This lid closes a mower's chassis to IP44 and carries its floating shell. Datum: ground under the rear axle; x forward, y left, z up; mm.

It lies on the chassis rim at z 176, with 4.2 screws at (−133.5, ±86), (−60, ±161.5), (55, ±161.5), (165, ±161.5), (310, ±131) and (341.5, ±45). The chassis wall's outline at the rim has its corners at (−122, ±112), (−84, ±150), (275, ±150) and (330, ±95), rounded to 32; the rim reaches 7 outside it and carries the seal, a sponge cord that stands 1 proud of its groove. Four M6 rubber mounts stand at (19, ±90, 239.2) and (193, ±90, 227). The shell's button well, 48.6 across with its underside at z 257, hangs over x 100; end its travel at 10 fore and aft and 6 across, in collisions. An M12 stop switch stands under it, its seat at z 232.

At the rear, readable from behind: an 86 x 44 screen on an M20 stub under a hinged flap 96 wide, a 20 mm switch, a rain sensor and a vent (both M12). Underneath: Hall switches at (200, ±45) and a radio at x −60. Two M12 glands at (−22, ±55). Leads inside reach z 224. 2,000 a year.

The lid takes knocks through the shell and holds many small fittings in place, so it is moulded in PC-ABS, 3 mm thick.

Its roof is at 232, above the leads. The sides lean in by 24 degrees, which tilts the rear face up toward a standing reader and sheds rain. The front mounts sit 5 lower than the roof, in notches that drain to the sides.

A fence round the button's well ends the shell's travel. It rises to 266 and so overlaps the well by 9. Its inside is longer than wide, to give 10 one way and 6 the other, and eight gussets back it where the well strikes. A slot lets rain out.

The mounts stand on bosses for M6 inserts. The modules hang from small bosses under the roof. Lugs for the flap's pins, pegs for its catches and two fins that keep the screen from turning stand on the rear face. Paired gussets stiffen the flange at each of the twelve screws, so that it presses evenly on the rim.

The model, in CadQuery:

```python
"""Lid."""

import math
import cadquery as cq

SIDES = (-1, 1)  # right, left
DRAFT = 1
RIB_DRAFT = 0.6
WALL_ROOT, RIB_ROOT = 1.5, 1  # radii in the inside corners of mouldings
SMALL_PILOT = 2.3
SMALL_BOSS = 6.6
SHELL_WALL = 3
FLOAT_ALONG, FLOAT_ACROSS = 10, 6  # of the shell on its mounts
BUTTON_X = 100
WELL_D = 48.6
BUMP_SPOTS = [(200, s * 45) for s in SIDES]
POST_X = 19
POST_SEAT = 268
DOME_X = 193
DOME_SEAT = 255
MOUNT_Y = 90
MOUNT_H = 25
TERMINAL_T = 0.8
TUB_PLAN = [(-122, 112), (-84, 150), (275, 150), (330, 95)]
TUB_CORNER = 32
RIM_Z = 176
RIM_W = 7
EARS = [(x, s * y, s * way) for x, y, way in [(-133.5, 86, 180), (-60, 161.5, 90), (55, 161.5, 90), (165, 161.5, 90), (310, 131, 45), (341.5, 45, 0)] for s in SIDES]
LID_SCREWS, EAR_R = [ear[:2] for ear in EARS], 7.5
LID_WALL, LID_TOP, LID_SLOPE, LID_BROW, LID_BOSS, LID_CLEAR = 3, 232, 24, (222, 22), 8, 5.2
LID_FOOT, CEILING = RIM_Z + LID_WALL, LID_TOP - LID_WALL
REAR_MOUNT_Z, FRONT_MOUNT_Z = POST_SEAT - SHELL_WALL - TERMINAL_T - MOUNT_H, DOME_SEAT - SHELL_WALL - MOUNT_H
MOUNT_NOTCH, FLOAT_RING_TOP = 34, 266
GLANDS = [(-22, s * 55) for s in SIDES]
GLAND_HOLE = 12.3
RADIO_X, RADIO_SCREWS, HALL_SCREWS, HALL_SUNK = -60, 36, 12, 1.5
SLOPE_FITTINGS = {"switch": (-68, 0, 20), "rain": (66, -12, 12), "vent": (68, 12, 12), "display": (0, 2, 20)}  # across, up, hole
FLAP_W = 96
FLAP_HINGE = (-24, 7)
LUG_T = 4
LUG_GAP = 0.6
BARB_AT = (21.5, 1.7)
CATCH_D = 5
CATCH_SET = 1.8
FLAP_PIN = 3
SCREEN = (86, 44, 6)


def tan(degrees):
    return math.tan(math.radians(degrees))


def polar(r, degrees):
    return r * math.cos(math.radians(degrees)), r * math.sin(math.radians(degrees))


def peg(x, y, d, root, tip, draft=DRAFT):
    """A round boss or hole at x, y: d across at z = root, and drafted toward z = tip."""
    high = abs(tip - root)
    ends = (d / 2, d / 2 - high * tan(draft))[:: 1 if tip > root else -1]
    return cq.Workplane(obj=cq.Solid.makeCone(*ends, high, cq.Vector(x, y, min(root, tip))))


def cored(x, y, d, mouth, end):
    """A moulded hole on a drafted pin, d across at half its depth."""
    return peg(x, y, d + abs(end - mouth) * tan(RIB_DRAFT), mouth, end, RIB_DRAFT)


def rounded(long, wide, r):
    return cq.Sketch().rect(long, wide).vertices().fillet(r)


def below(part, plane):
    """What of a part lies under a plane."""
    return part.cut(cq.Workplane(plane).rect(999, 999).extrude(999))


def copies(part, places):
    return cq.Workplane().newObject([part.val().moved(place) for place in places])


def gusset(long, high, thick):
    """A rib that stands on z = 0, and falls from its full height at x = 0 to nothing at x = long."""
    rib = cq.Workplane().center((long + 1) / 2, 0).rect(long + 1, thick).extrude(high + 1, taper=RIB_DRAFT)
    return below(rib, cq.Plane((long, 0, 0), (0, 1, 0), (high, 0, long)))


def inside_corners(part, *levels):
    """The edges that lie flat at these heights, with material in three of the four quarters round them."""
    solid = part.solids().val()

    def flat(edge):
        heights = [edge.positionAt(t).z for t in (0, 0.5, 1)]
        return any(all(abs(h - z) < 0.01 for h in heights) for z in levels)

    def inside(edge):
        middle, up = edge.positionAt(0.5), cq.Vector(0, 0, 0.02)
        aside = edge.tangentAt(0.5).cross(up)
        return sum(bool(solid.isInside(middle + aside * i + up * j)) for i in SIDES for j in SIDES) == 3

    return part.newObject([edge for edge in part.edges().vals() if flat(edge) and inside(edge)])


def tub_outline(z, outset=0):
    """The tub's wall at its rim, seen from above."""
    points = [(x, -y) for x, y in TUB_PLAN] + TUB_PLAN[::-1]
    outline = cq.Workplane(origin=(0, 0, z)).polyline(points).close()
    return outline.offset2D(-TUB_CORNER).offset2D(TUB_CORNER + outset)


def rim():
    """The flange that tub and lid share, with an ear at each screw."""
    ears = cq.Workplane(origin=(0, 0, RIM_Z)).pushPoints(LID_SCREWS).circle(EAR_R).extrude(LID_WALL)
    return tub_outline(RIM_Z, RIM_W).extrude(LID_WALL).union(ears)


def rear_slope():
    """The middle of the lid's rear face: x to the right, y up the slope, z outward."""
    rise = (LID_TOP - LID_FOOT) / 2
    out = polar(1, 180 - LID_SLOPE)
    return cq.Plane((TUB_PLAN[0][0] + rise * tan(LID_SLOPE), 0, LID_FOOT + rise), (0, -1, 0), (out[0], 0, out[1]))


def flap_hinge():
    return rear_slope().toWorldCoords((0, *FLAP_HINGE))


def lid_dome(wall):
    inset, (brow, fall) = wall / math.cos(math.radians(LID_SLOPE)), LID_BROW
    out = polar(1, 90 - fall)
    dome = tub_outline(LID_FOOT, -inset).extrude(LID_TOP - LID_FOOT - wall, taper=LID_SLOPE)
    dome = below(dome, cq.Plane((brow - wall * out[0], 0, LID_TOP - wall * out[1]), (0, 1, 0), (out[0], 0, out[1])))
    if wall:
        dome = (
            dome.faces()
            .filter(lambda f: f.normalAt().z > 0.8)
            .edges()
            .filter(lambda e: abs(e.Center().x - brow) > 2)  # all but the brow itself
            .fillet(WALL_ROOT)
        )
    # the front mounts stand in notches that drain to the sides
    width, high = MOUNT_NOTCH + 2 * wall, LID_TOP - FRONT_MOUNT_Z + wall + 1
    wider = width + 2 * high * tan(5)
    for s in SIDES:
        notch = (
            cq.Workplane(origin=(DOME_X, s * (MOUNT_Y + 30), FRONT_MOUNT_Z - wall))
            .slot2D(60 + width, width, 90)
            .workplane(offset=high)
            .slot2D(60 + wider, wider, 90)
            .loft(ruled=True)
        )
        dome = dome.cut(notch)
    if wall:
        dome = dome.union(tub_outline(LID_FOOT, -inset).extrude(-wall))
    return dome


def mount_spots():
    return [(x, s * MOUNT_Y, z) for x, z in ((POST_X, REAR_MOUNT_Z), (DOME_X, FRONT_MOUNT_Z)) for s in SIDES]


def module_seats():
    """The ends of the bosses that carry the two Hall switches and the radio module."""
    halls = [(x, y + s * HALL_SCREWS, CEILING - LID_BOSS + HALL_SUNK) for x, y in BUMP_SPOTS for s in SIDES]
    return halls + [(RADIO_X, s * RADIO_SCREWS, CEILING - LID_BOSS) for s in SIDES]


def float_ring():
    """The gusseted fence round the button's well that ends the shell's float, from the top of the lid."""
    r, high = WELL_D / 2, FLOAT_RING_TOP - LID_TOP
    fence = (
        cq.Workplane()
        .placeSketch(rounded(2 * (r + FLOAT_ALONG + 3.1), 2 * (r + FLOAT_ACROSS + 3.1), r + 3.1))
        .extrude(high, taper=RIB_DRAFT)
    )
    for turn, reach, apart in ((0, FLOAT_ALONG, FLOAT_ACROSS), (90, FLOAT_ACROSS, FLOAT_ALONG)):
        places = [
            cq.Location((0, 0, 0), (0, 0, 1), turn + a) * cq.Location((r + reach + 1, s * apart, 0))
            for a in (0, 180)
            for s in SIDES
        ]
        fence = fence.union(copies(gusset(20, high - 3, 2.6), places))
    foot, top = [
        rounded(2 * (r + FLOAT_ALONG + grow), 2 * (r + FLOAT_ACROSS + grow), r + grow)
        for grow in (-0.26, -0.26 + high * tan(RIB_DRAFT))
    ]
    fence = fence.cut(cq.Workplane().placeSketch(foot, top.moved(cq.Location((0, 0, high)))).loft(ruled=True))
    grow = 2 * (high + 1) * tan(DRAFT)
    drain = (
        cq.Workplane(origin=(r + 1.5, 0, 0))
        .rect(8, 5)
        .workplane(offset=high + 1)
        .rect(8 + grow, 5 + grow)
        .loft(ruled=True)
        .rotate((0, 0, 0), (0, 0, 1), 135)
        .translate((-FLOAT_ALONG, FLOAT_ACROSS, 0))
    )
    return fence.cut(drain)


def slope_fittings():
    """What stands on the lid's rear face: the flap's lugs and catch pegs, and two fins that keep the screen from turning."""
    slope, hinge, side = rear_slope(), flap_hinge(), FLAP_W / 2 + LUG_GAP
    barb, fin = slope.toWorldCoords((0, *BARB_AT)), slope.toWorldCoords((0, -8, SCREEN[2] - 1))
    fittings = (
        cq.Workplane(origin=(0, 0, RIM_Z))
        .pushPoints([(hinge.x + 5, s * (side + LUG_T / 2)) for s in SIDES])
        .placeSketch(rounded(19, LUG_T, 1))
        .extrude(hinge.z + 4.5 - RIM_Z, taper=RIB_DRAFT)
    )
    for s in SIDES:
        d = CATCH_D + 2 * 16 * tan(RIB_DRAFT)
        fittings = fittings.union(peg(barb.x - CATCH_SET, s * (side + CATCH_D / 2), d, barb.z - 16, barb.z + 3, RIB_DRAFT))
    fins = (
        cq.Workplane(origin=(0, 0, fin.z - 16))
        .pushPoints([(fin.x + 4, s * (SCREEN[0] / 2 + 1.1)) for s in SIDES])
        .rect(8, 2.1)
        .extrude(16, taper=RIB_DRAFT)
    )
    return fittings.union(fins)


drilled = True

hinge = flap_hinge()
lid = rim().union(lid_dome(0))
lid = inside_corners(lid, LID_FOOT, FRONT_MOUNT_Z).fillet(WALL_ROOT)
lid = lid.union(slope_fittings())
ear_ribs = [
    cq.Location((x, y, LID_FOOT), (0, 0, 1), way) * cq.Location((-15, s * 5.6, 0))
    for x, y, way in EARS
    for s in SIDES
]
lid = lid.union(copies(gusset(17.5, 7, 1.8), ear_ribs))
lid = lid.cut(lid_dome(LID_WALL))
lid = lid.cut(cq.Workplane(origin=(0, 0, RIM_Z)).pushPoints(LID_SCREWS).circle(LID_CLEAR / 2).extrude(LID_WALL))
for x, y, z in mount_spots():
    lid = lid.union(peg(x, y, 13, min(CEILING, z - LID_WALL), z - 14))
    if z > LID_TOP:
        lid = lid.union(peg(x, y, 15, LID_TOP, z))
    lid = lid.cut(cq.Workplane(origin=(x, y, z - 11.5)).circle(7 / 2).extrude(11.5))
lid = lid.union(float_ring().translate((BUTTON_X, 0, LID_TOP)))
lid = lid.cut(
    cq.Workplane(origin=(0, 0, CEILING)).pushPoints(BUMP_SPOTS).placeSketch(rounded(16, 16, 1.5)).extrude(HALL_SUNK)
)
for x, y, z in module_seats():
    lid = lid.union(peg(x, y, SMALL_BOSS, CEILING, z))
    lid = lid.cut(cored(x, y, SMALL_PILOT, z, z + 7.5))
for level in (LID_TOP, CEILING):
    lid = inside_corners(lid, level).fillet(RIB_ROOT)
if drilled:
    lid = lid.cut(
        cq.Workplane(origin=(0, 0, CEILING))
        .pushPoints([*GLANDS, (BUTTON_X, 0)])
        .circle(GLAND_HOLE / 2)
        .extrude(LID_WALL)
    )
    for u, v, d in SLOPE_FITTINGS.values():
        lid = lid.cut(
            cq.Workplane(rear_slope()).workplane(offset=1).moveTo(u, v).circle((d + 0.25) / 2).extrude(-LID_WALL - 2)
        )
    lid = lid.cut(
        cq.Workplane("XZ", origin=(hinge.x, 0, hinge.z)).circle(FLAP_PIN / 2).extrude(FLAP_W / 2 + LUG_T + 1, both=True)
    )

result = lid
```
